Under each heavy foot of a display stand goes a layer that keeps it from sliding on a showcase floor and from scratching it. Four a year.

The foot's underside is flat and round, 57 mm in diameter inside a small edge chamfer. Foot, rod and figure together weigh about 185 g. The stand must not tip under 0.3 N sideways at 97 mm above the floor, and the layer's outer edge is the line it would tip about, so don't give that radius away. It shouldn't show from above. Dry indoor use. It has to stay on the foot when the stand is lifted.

Grip and a soft face against the floor point to rubber. Self-adhesive sheet stays on the foot when it is lifted and needs no separate glue. A plain disc is laser cut from it, so no cutting die is needed for four a year.

The diameter is 56 mm. That leaves 0.5 mm all round to the edge of the foot's flat face, so a slightly crooked pad still doesn't show. The tipping radius is 28 mm: 0.185 kg × 9.81 × 28 = 51 N·mm resists, against 0.3 × 97 = 29 N·mm asked.

It is 1 mm thick. At 1.8 N over 2,460 mm² the pressure is below 0.001 MPa, so the pad hardly compresses and the stand doesn't rock on it.

CAD program (FreeCAD, mm):

```python
"""Stand pad."""

import FreeCAD as App
import Part
from FreeCAD import Vector

PAD_D, PAD_T = 56, 1

pad = Part.makeCylinder(PAD_D / 2, PAD_T)

result = pad
Part.show(result)
```
